- Closes the longer part of a cart's plinth at the front; a second copy does so at the rear.
- Datum: the middle of the cart at floor level, seen from outside.
- The plinth is 980 mm wide. Its floor plate's edge lies 140 to 160 mm high, and tubes stand behind from 90 to 140 mm. Both can be welded to.
- A castor swivels 390 mm left of the middle, 50 mm behind the plinth's face. It sweeps a circle of 60 mm radius and reaches up to 80 mm.
- A neighbouring plate closes the right end. It starts 107 mm right of the middle, and the two must not touch.
- Keep at least 40 mm above the floor for uneven ground.
- Knocks from pallets and shoes.
- Quantity: 600 a year.

The castor decides the outline. It sweeps 10 mm past the plinth's face, so a straight plate down to the ground would be struck. Over the castor the lower edge therefore stays at 84 mm, 4 mm above its highest point. From 300 to 270 mm left of the middle the edge slopes down to 50 mm, and the low part narrows the gap to the floor.

The plate runs from the plinth's left edge to 103 mm right of the middle. That leaves a 4 mm seam to its neighbour.

Pallets will hit it, so it is 5 mm S235, welded to the floor plate and the tubes. It is flat, and a laser cuts it in one pass without a tool. The outline's corners, except at the seam, have a 4 mm radius, which spares shins and holds the powder coat better than a sharp point.

The part in build123d (millimetres):

```python
"""Apron. The plate to one side of the seam."""

from build123d import *

PLINTH_WIDE, PLINTH_TOP = 980, 160
APRON_T, APRON_LOW, APRON_MIDDLE, APRON_SLOPE = 5, 50, 540, 30
APRON_SEAM_X, APRON_SEAM = 105, 4  # between its two plates
CASTOR_HIGH = 80
end = -1

half, middle = PLINTH_WIDE / 2, APRON_MIDDLE / 2
side = [(middle, APRON_LOW), (middle + APRON_SLOPE, CASTOR_HIGH + 4), (half, CASTOR_HIGH + 4), (half, PLINTH_TOP)]
with BuildPart() as apron:
    with BuildSketch() as outline:
        Polygon(*side, *[(-x, z) for x, z in reversed(side)], align=None)
        fillet(outline.vertices(), 4)
        with Locations((APRON_SEAM_X + end * (APRON_SEAM + PLINTH_WIDE) / 2, 0)):
            Rectangle(PLINTH_WIDE, 3 * PLINTH_TOP, mode=Mode.INTERSECT)
    extrude(amount=APRON_T)

result = apron.part
```
